- Closes the tail of a screed's engine bay and carries the operator's console.
- Datum: middle of the wall's lower edge.
- In front: cross members, 30 mm high, at 0 to 30 and 266 to 296 mm up; corner posts, 30 mm wide, with outer faces 322 mm from the middle.
- Behind: two upright console plates, 3 mm thick, inner faces 186 mm from the middle, touching from 0 to 316 mm up.
- Battery switch: centre 258 mm left, seen from behind, and 150 mm up; its 46 mm body passes through; M5 screws 40 mm above and below.
- Load: 150 N down at the grips, 310 mm behind; 700 N up from a crane, 30 mm behind.
- The engine's heat has to get out here.
- Stay inside the hood's outline: 324 mm to each side and 320 mm up, with the top corners cut off 20 by 20 mm.
- 200 a year.

The crane gives 700 × 0.03 = 21 N m, but pressing the grips gives 150 × 0.31 = 47 N m. The wall spans both cross members, whose centres are 266 mm apart, so this becomes a pull and push of only 175 N shared by two console plates. With the frame behind it, 1.5 mm S235 sheet is enough, and it can be welded to frame and console.

The blank is 644 mm wide and 316 mm high, with bevelled top corners that follow the hood. It is laser-cut and stays flat.

The heat leaves through seven slots, 300 by 10 mm, at 24 mm pitch. They give about 208 cm² and lie between the console plates, clear of both cross members. Narrow slots leave strips of metal that still tie the two sides together.

The switch gets a 48 mm hole and two of 5.5 mm.

CAD program (CadQuery, mm):

```python
"""Rear wall, drawn lying flat: x points left as seen from behind, y up and z forward.
FRAME_TOP and REAR_WALL_Z are heights above the ground."""

import cadquery as cq

CLEAR = {3: 3.4, 4: 4.5, 5: 5.5, 6: 6.6, 8: 9, 10: 11, 12: 13.5, 16: 16.5}  # clearance holes
FRAME_X = 322  # outer faces
FRAME_TOP = 936
REAR_WALL_T = 1.5
REAR_WALL_Z = 640
ISOLATOR_SWITCH = (258, 790)  # x, and height above the ground
HOOD_BEVEL = 20


half = [(FRAME_X, 0), (FRAME_X, FRAME_TOP - REAR_WALL_Z), (FRAME_X - HOOD_BEVEL, FRAME_TOP + HOOD_BEVEL - REAR_WALL_Z)]
switch_x, switch_y = ISOLATOR_SWITCH[0], ISOLATOR_SWITCH[1] - REAR_WALL_Z

wall = (
    cq.Workplane("XY")
    .polyline(half + [(-u, v) for u, v in half[::-1]])
    .close()
    .extrude(REAR_WALL_T)
    .edges("|Z")
    .fillet(3)
    .faces(">Z")
    .workplane(origin=(0, 0, 0))
    .pushPoints([(switch_x, switch_y)])
    .hole(2 * 24)
    .pushPoints([(switch_x, switch_y - 40), (switch_x, switch_y + 40)])
    .hole(CLEAR[5])
    .center(0, 120)
    .rarray(1, 24, 1, 7)
    .slot2D(300, 10)  # lets the engine's heat out
    .cutThruAll()
)

result = wall
```
